A small toy car has two upright walls that carry its motor, axles and deck. Design the wall, one shape for both sides. Positions are (forward, up) in mm from the floor under the motor shaft.

- Gear motor against the inner face: 5.4 mm shaft at (0, 20.25); peg 4 mm across, 2 long, at (−11, 20.25), one side only, 11 N; M3 bolt at (−20.6, 11.45). Strap lugs stand 1 mm proud of the mounting face at −33.5 to −30.5, 17.7 to 22.8 up.
- Turning 2 mm rods at (−62, 11) and (59, 18.5), each loaded with up to 3.6 N.
- Cross pieces 2.5 mm thick with 5 mm high tenons, centred at (43, 18.5) and (−58, 15).
- Deck 2.5 mm thick, underside at 43.5; slots 7.8 and 11.8 long, centred at −39 and −6.
- Pin heads 4 mm across dip behind the outer face at (33.5, 30) and (32.8, 8.6).
- Dry indoor use; 40,000 a year.

Everything here is a flat outline with holes, so I laser cut it from 2.5 mm plywood. Cutting the peg hole in every plate lets one shape serve both sides.

The pin heads set the nose. It is 12.4 mm high about the front rod, from 12.3 to 24.7 mm up, which leaves 1.7 mm to the lower head and 3.3 mm to the upper. The body behind it is deeper, from 8 to 43.5 mm. At the tail an ear of 4 mm radius keeps 2.9 mm of wood behind and below the axle hole; 2.0 mm is left towards the nearest slot.

A 25 × 14 mm window clears the strap lugs. Rods turn in 2.25 mm holes. The slots for the cross pieces are 2.7 mm wide for thick sheet but 4.8 mm high, so a 5 mm tenon grips by its edges. The deck tenons are 8 and 12 mm long, 0.2 mm over their slots, and 2.2 mm high, so they stay below the deck's face. The top edge also has a small notch, 1.4 × 4.2 mm.

The model, in OpenSCAD:

```openscad
// Side plate.

$fn = 96;
eps = 0.01;

PLY = 2.5;
RUN_HOLE = 2.25;  // a rod turns in it
// a tenon stays below the face and grips with its cut edges
TENON_H = 2.2;
TENON_PRESS = 0.2;
TENON_LEAD = 0.4;
MORTISE_W = PLY + 0.2;  // takes the thickest sheet
BOLT_CLEAR = 3.2;
MODULE = 1.35;
LARGE_TEETH = 28;
SHAFT_Z = MODULE * (LARGE_TEETH + 2) / 2;
TYRE_D = 22;
AXLE_X = -62;
AXLE_Z = TYRE_D / 2;
NOSE_X = 59;
NOSE_Z = 18.5;
MOUNT_X = -20.6;
MOUNT_PITCH = 17.6;
PEG_X = -11;
BOLT_Z = SHAFT_Z - MOUNT_PITCH / 2;
BODY_REAR = -60;
BODY_FRONT = 12.5;
BODY_BOTTOM = 8;
BODY_TOP = 43.5;
NOSE_H = 12.4;
THROAT_R = 10;
CORNER_R = 1.5;
// the lower edge rises to the nose
CHIN_FROM = 12;
CHIN_TO = 22;
// the ear for the axle, behind the wheel
TAIL_R = 4;
TAIL_TOP = 20;
TAIL_TOE = -56;
WINDOW_X = -38;
WINDOW_Z = 20.5;
WINDOW_L = 25;
WINDOW_H = 14;
WINDOW_R = 2;
NOTCH_X = -45.5;
NOTCH_W = 1.4;
NOTCH_DEPTH = 4.2;
SHAFT_CLEAR = 7.6;
PEG_CLEAR = 4.2;
DECK_TENONS = [[-39, 8], [-6, 12]];  // middle and length; unlike, so that the deck fits one way
CROSS_TENON = 5;
NOSE_MEMBER_X = 43;
TAIL_MEMBER_X = -58;
TAIL_MEMBER_Z = 15;
CROSS_MEMBERS = [[NOSE_MEMBER_X, NOSE_Z], [TAIL_MEMBER_X, TAIL_MEMBER_Z]];

nose_top = NOSE_Z + NOSE_H / 2;
nose_bottom = NOSE_Z - NOSE_H / 2;

// x, y and corner radius
outline = [
    [NOSE_X, nose_top, 0],
    [BODY_FRONT, nose_top, THROAT_R],
    [BODY_FRONT, BODY_TOP, CORNER_R],
    [BODY_REAR, BODY_TOP, 0],
    [BODY_REAR, TAIL_TOP, 0],
    [AXLE_X - TAIL_R, AXLE_Z + TAIL_R, TAIL_R],
    [AXLE_X - TAIL_R, AXLE_Z - TAIL_R, TAIL_R],
    [BODY_REAR, AXLE_Z - TAIL_R, 0],
    [TAIL_TOE, BODY_BOTTOM, 0],
    [CHIN_FROM, BODY_BOTTOM, THROAT_R],
    [CHIN_TO, nose_bottom, THROAT_R],
    [NOSE_X, nose_bottom, 0]
];

function xy(p) = [p[0], p[1]];
function unit(v) = v / norm(v);

// points of the arc that rounds corner p between its neighbours a and b
function corner_arc(a, p, b, r) =
    r == 0 ? [p] :
    let (
        u = unit(a - p),
        v = unit(b - p),
        half = acos(u * v) / 2,
        centre = p + unit(u + v) * r / sin(half),
        start = p + u * r / tan(half) - centre,
        from = atan2(start[1], start[0]),
        turn = (180 - 2 * half) * sign(u[1] * v[0] - u[0] * v[1]),
        steps = ceil($fn * abs(turn) / 360)
    )
    [for (i = [0 : steps]) centre + r * [cos(from + turn * i / steps), sin(from + turn * i / steps)]];

function rounded(pts) =
    let (n = len(pts))
    [for (i = [0 : n - 1])
        each corner_arc(xy(pts[(i + n - 1) % n]), xy(pts[i]), xy(pts[(i + 1) % n]), pts[i][2])];

module tenon(length) {
    polygon([
        [-length / 2, -eps],
        [length / 2, -eps],
        [length / 2, TENON_H - TENON_LEAD],
        [length / 2 - TENON_LEAD, TENON_H],
        [-length / 2 + TENON_LEAD, TENON_H],
        [-length / 2, TENON_H - TENON_LEAD]
    ]);
}

module hole(x, z, d) {
    translate([x, z]) circle(d = d);
}

linear_extrude(PLY)
difference() {
    union() {
        polygon(rounded(outline));
        translate([NOSE_X, NOSE_Z]) circle(d = NOSE_H);
        for (t = DECK_TENONS)
            translate([t[0], BODY_TOP]) tenon(t[1]);
    }

    translate([NOTCH_X - NOTCH_W / 2, BODY_TOP - NOTCH_DEPTH])
        square([NOTCH_W, NOTCH_DEPTH + eps]);

    translate([WINDOW_X, WINDOW_Z])
        offset(r = WINDOW_R)
            square([WINDOW_L - 2 * WINDOW_R, WINDOW_H - 2 * WINDOW_R], center = true);

    for (m = CROSS_MEMBERS)
        translate(m) square([MORTISE_W, CROSS_TENON - TENON_PRESS], center = true);

    hole(AXLE_X, AXLE_Z, RUN_HOLE);
    hole(NOSE_X, NOSE_Z, RUN_HOLE);
    hole(0, SHAFT_Z, SHAFT_CLEAR);
    hole(PEG_X, SHAFT_Z, PEG_CLEAR);
    hole(MOUNT_X, BOLT_Z, BOLT_CLEAR);
}
```
